Five upright busbars, 4 mm thick, have to be held apart near each end of their steel housing by a pair of these parts, one from each broad side, meeting at the bars' middle plane; 16,000 are needed a year. From that plane and the housing's centreline, the bars stand at -34.5, -11.5, 11.5, 34.5 and 57.5 mm with their edges at 12.5 mm, and the housing's inner faces lie at 30 mm and, sideways, at ±67 mm. At one end each bar has a 3 mm cross pin at 8 mm height, standing out 3 mm on both sides, which must float 2 mm each way along the run and then stop; the push is estimated at 0.9 kN a pin. Earthed 4.2 x 13 mm tapping screws come through the 1 mm sheet at ±36 mm, and nuts begin 13.6 mm along the run from them. Bars reach 75 °C.

The part touches live bars at 75 °C and takes a steady push, which suits flame-retardant PBT with glass fibre; 16,000 a year justify a mould.

It fills the height from the bars' edges to the housing, 17.5 mm. A solid block that thick would sink and warp, so it is a tray with 3 mm walls and floor, open toward the sheet, with 2.4 mm cross ribs. At 26 mm long it clears the nuts by 0.6 mm.

Two rows of teeth, 4 mm thick, reach from the floor to the middle plane. They stand 7 mm apart, so a 3 mm pin has its 2 mm each way. The pin pushes only 4.5 mm from the teeth's roots. The outermost tooth beside the earth bar is just 5.8 mm wide, so it decides the load test. If it were 4 mm thick throughout, half a pin's push, 450 N x 4.5 mm on a section of 5.8 x 4²/6 = 15.5 mm³, would bend it with 131 MPa, while this PBT breaks at roughly 70 MPa at 75 °C and should carry no more than about 30 MPa for years. The teeth therefore grow outward to 9 mm thick over 5.3 mm on each side of every slot; a section of 5.3 x 9²/6 = 71.6 mm³ brings the stress down to 28 MPa. Rows that thick all along would sink. The thick places end 0.5 mm short of the tray's edge, which leaves no room to round their outer roots; the inner roots, where the push pulls, are rounded. Slots of 4.6 mm, 26 mm long to pass right through the teeth, guide the bars.

The screws sit almost directly over two bars. Their 3.5 mm holes are therefore blind and leave the 3 mm floor as insulation.

The model, in CadQuery:

```python
"""End comb. Half of an end support. The bars' anchor pins float between its two rows of teeth, near their roots."""

import cadquery as cq

DRAFT = 0.6
SIDES = (-1, 1)
HALF_H = 31
SHEET = 1
INSIDE = HALF_H - SHEET
HOLE_Y = 36
PITCH = 23
BAR_T = 4
BAR_H = 25
POLES = [(n - 1.5) * PITCH for n in range(5)]  # L1, L2, L3, N, PE
ANCHOR_D = 3
BAR_FLOAT = 2
TOOTH_T = 4
BUTTRESS_T = 9  # the teeth's thickness beside the slots, where the pins push
BUTTRESS_W = 15  # across a slot and the teeth on both sides of it
SUPPORT_W = 133
COMB_L = 26


def pad(length, width, z0, z1, at=((0, 0),), r=0):
    """A moulded block or pocket that narrows from z0 to z1; round if it has no width."""
    foot = cq.Workplane(cq.Plane((0, 0, z0), (1, 0, 0), (0, 0, z1 - z0)))
    if not width:
        outline = foot.circle(length / 2)
    elif r:
        outline = foot.placeSketch(cq.Sketch().rect(length, width).vertices().fillet(r))
    else:
        outline = foot.rect(length, width)
    block = outline.extrude(abs(z1 - z0), taper=DRAFT).val()
    return cq.Workplane("XY").pushPoints(at).eachpoint(lambda loc: block.moved(loc))


floor, bosses = BAR_H / 2, [(0, HOLE_Y * s) for s in SIDES]
teeth = [(((ANCHOR_D + TOOTH_T) / 2 + BAR_FLOAT) * s, 0) for s in SIDES]

part = (
    pad(COMB_L, SUPPORT_W, floor, INSIDE, r=2)
    .union(pad(TOOTH_T, SUPPORT_W - 2, floor, 0, teeth))
    .cut(pad(COMB_L - 6, SUPPORT_W - 6, INSIDE, floor + 3, r=1.5))
    .union(pad(9, 0, floor, INSIDE, bosses))
    .union(pad(COMB_L - 3, 2.4, floor, INSIDE, bosses + [(0, y) for y in POLES[1:3]]))  # cross ribs
)

# Rounds the inside corners at the roots of the teeth and on the pocket's floor
part = part.edges(
    cq.selectors.BoxSelector(
        (-COMB_L / 2 + 1, -SUPPORT_W / 2 + 0.5, floor - 0.01),
        (COMB_L / 2 - 1, SUPPORT_W / 2 - 0.5, floor + 3.01),
    )
).fillet(0.8)

# Thickens the teeth outward beside the slots, from the middle of each row; rooted in the tray's floor
buttress_l = BUTTRESS_T - TOOTH_T / 2
buttress_x = (ANCHOR_D + TOOTH_T + buttress_l) / 2 + BAR_FLOAT
part = part.union(pad(buttress_l, BUTTRESS_W, floor + 1, 0, [(buttress_x * s, y) for s in SIDES for y in POLES]))

part = part.cut(pad(COMB_L, BAR_T + 0.6, 0, floor, [(0, y) for y in POLES]))
part = part.cut(pad(3.5, 0, INSIDE, floor + 3, bosses))

result = part
```
